The last wheel of a toy's gearbox turns a square steel shaft, 2.2 mm across the flats, and also carries that shaft in the case. Depths are from the case's middle plane. An 8-tooth pinion, module 0.5, 20°, profile shift 0.4, drives it from 10.75 mm away, at a ratio of 35 to 8; its teeth run from 0.25 to 4.5 mm on the left. Another wheel passes within 2.3 mm of the shaft's axis, between 0.25 mm left and 1.25 mm right. The case has 4.2 mm bearing bores from 4.4 mm outward on both sides, with a floor at 5.9 mm on the right and 6.3 mm on the left, and its walls stand 9.3 mm above and below the axis. A held leg stalls it at 98 N mm; otherwise it turns at 135 rpm in grease. Yearly need: 100,000.

The passing wheel shapes this gear. My teeth start at 0.6 mm on the left, 0.35 mm clear of it, and the hub beside it has a radius of only 2.1 mm.

The face runs to 4.3 mm, so it is 3.7 mm wide. Stall gives 98 / 8.75 = 11 N on a tooth and 11 / (3.7 × 0.5 × 0.23) = 26 MPa at the root, which acetal carries. It also runs well against the case as a bearing.

The 4.1 mm hub turns in both bores with 0.1 mm of play. The wheel's left face and the hub's right end take the thrust, each with 0.1 mm. The hub's left end touches nothing, so the pin gate goes there. The square bore is 2.15 mm, pressed onto the shaft; about 0.65 mm of hub is left outside its corners. A pocket in the right face thins the web to 1.6 mm, so the injection-moulded wheel cools evenly and stays round.

The model, in CadQuery:

```python
"""Output gear. Its hub is the cross shaft's journal in both halves of the case; the wheel's face and the hub's right end take the thrust."""

import math
import cadquery as cq

DEEP_DRAFT = 0.6
LAND = 2.8  # the straight part of a bore that grips
LEAD = 0.3  # lead-in chamfers
PRESSURE = math.radians(20)  # of all teeth
WEB_T = 1.6
SHAFT_AF = 2.2
SHAFT_CORNER_R = 0.3
THIRD_MODULE, THIRD_STAGE = 0.5, (8, 35)  # a held leg puts 11 N on a tooth, 26 MPa at its root
SHIFT = 0.4
FINE_BACKLASH = 0.1
OUTPUT_WHEEL, OUTPUT_HUB_D, OUTPUT_HUB_END, OUTPUT_POCKET = (0.6, 4.3), 4.1, 5.8, (2.6, 6.5)
END_PLAY = 0.1
GEAR_GRIP = 0.05
BEARING_FACE = OUTPUT_WHEEL[1] + END_PLAY


def polar(radius, degrees):
    return radius * math.cos(math.radians(degrees)), radius * math.sin(math.radians(degrees))


def involute(angle):
    return math.tan(angle) - angle


def gear_outline(module, teeth, shift=0.0, backlash=0.0, addendum=1.0):
    """Involute teeth with round roots, the first one on +X."""
    pitch = module * teeth / 2
    base, tip, root = pitch * math.cos(PRESSURE), pitch + module * (addendum + shift), pitch - module * (1.25 - shift)
    thickness = module * (math.pi / 2 + 2 * shift * math.tan(PRESSURE)) - backlash

    def half_angle(r):
        return math.degrees(thickness / (2 * pitch) + involute(PRESSURE) - involute(math.acos(base / r)))

    flank, step = (base + tip) / 2, 360 / teeth
    outline = cq.Workplane("XY").moveTo(*polar(base, -half_angle(base)))
    for k in range(teeth):
        middle = k * step
        outline = (
            outline
            .threePointArc(polar(flank, middle - half_angle(flank)), polar(tip, middle - half_angle(tip)))
            .lineTo(*polar(tip, middle + half_angle(tip)))
            .threePointArc(polar(flank, middle + half_angle(flank)), polar(base, middle + half_angle(base)))
            .threePointArc(polar(root, middle + step / 2), polar(base, middle + step - half_angle(base)))
        )
    return outline.close()


def small_wheel(module, teeth):
    return gear_outline(module, teeth, -SHIFT, FINE_BACKLASH)


def post(diameter, height, lead, draft=DEEP_DRAFT):
    """Stands on z = 0 and narrows toward its top, which has a lead-in."""
    top = diameter / 2 - height * math.tan(math.radians(draft))
    return (
        cq.Workplane("XZ")
        .polyline([(0, 0), (diameter / 2, 0), (top, height - lead), (top - lead, height), (0, height)])
        .close()
        .revolve(360, (0, 0, 0), (0, 1, 0))
    )


def bore_steps(depth, land):
    """Distance from the floor and growth of the radius: a straight land, then draft, then the lead-in."""
    grow = (depth - LEAD - land) * math.tan(math.radians(DEEP_DRAFT))
    return [(0, 0), (land, 0), (depth - LEAD, grow), (depth, grow + LEAD)]


def square_bore(flats, half_length):
    """Takes the cross shaft; narrowest in the middle."""
    sections = []
    for z, grow in bore_steps(half_length, LAND / 2):
        side = flats + min(2 * grow, LEAD + 0.1)
        section = cq.Sketch().rect(side, side).vertices().fillet(SHAFT_CORNER_R).reset()
        sections.append(section.moved(cq.Location(cq.Vector(0, 0, z))))
    return cq.Workplane("XY").placeSketch(*sections).loft(ruled=True).mirror("XY", union=True)


grow = 2 * (BEARING_FACE + OUTPUT_WHEEL[0]) * math.tan(math.radians(DEEP_DRAFT))
right_hub = post(OUTPUT_HUB_D, OUTPUT_HUB_END - OUTPUT_WHEEL[1], 0.15, draft=0).translate((0, 0, OUTPUT_WHEEL[1]))
left_hub = (
    post(OUTPUT_HUB_D + grow, OUTPUT_HUB_END + OUTPUT_WHEEL[0], 0.15)
    .rotate((0, 0, 0), (1, 0, 0), 180)
    .translate((0, 0, OUTPUT_WHEEL[0]))
)
pocket = (
    cq.Workplane("XY", origin=(0, 0, OUTPUT_WHEEL[0]))
    .circle(OUTPUT_POCKET[1])
    .circle(OUTPUT_POCKET[0])
    .extrude(OUTPUT_WHEEL[1] - OUTPUT_WHEEL[0] - WEB_T)
)

result = (
    small_wheel(THIRD_MODULE, THIRD_STAGE[1])
    .extrude(OUTPUT_WHEEL[1] - OUTPUT_WHEEL[0])
    .translate((0, 0, OUTPUT_WHEEL[0]))
    .union(right_hub)
    .union(left_hub)
    .cut(pocket)
    .cut(square_bore(SHAFT_AF - GEAR_GRIP, OUTPUT_HUB_END))
)
```
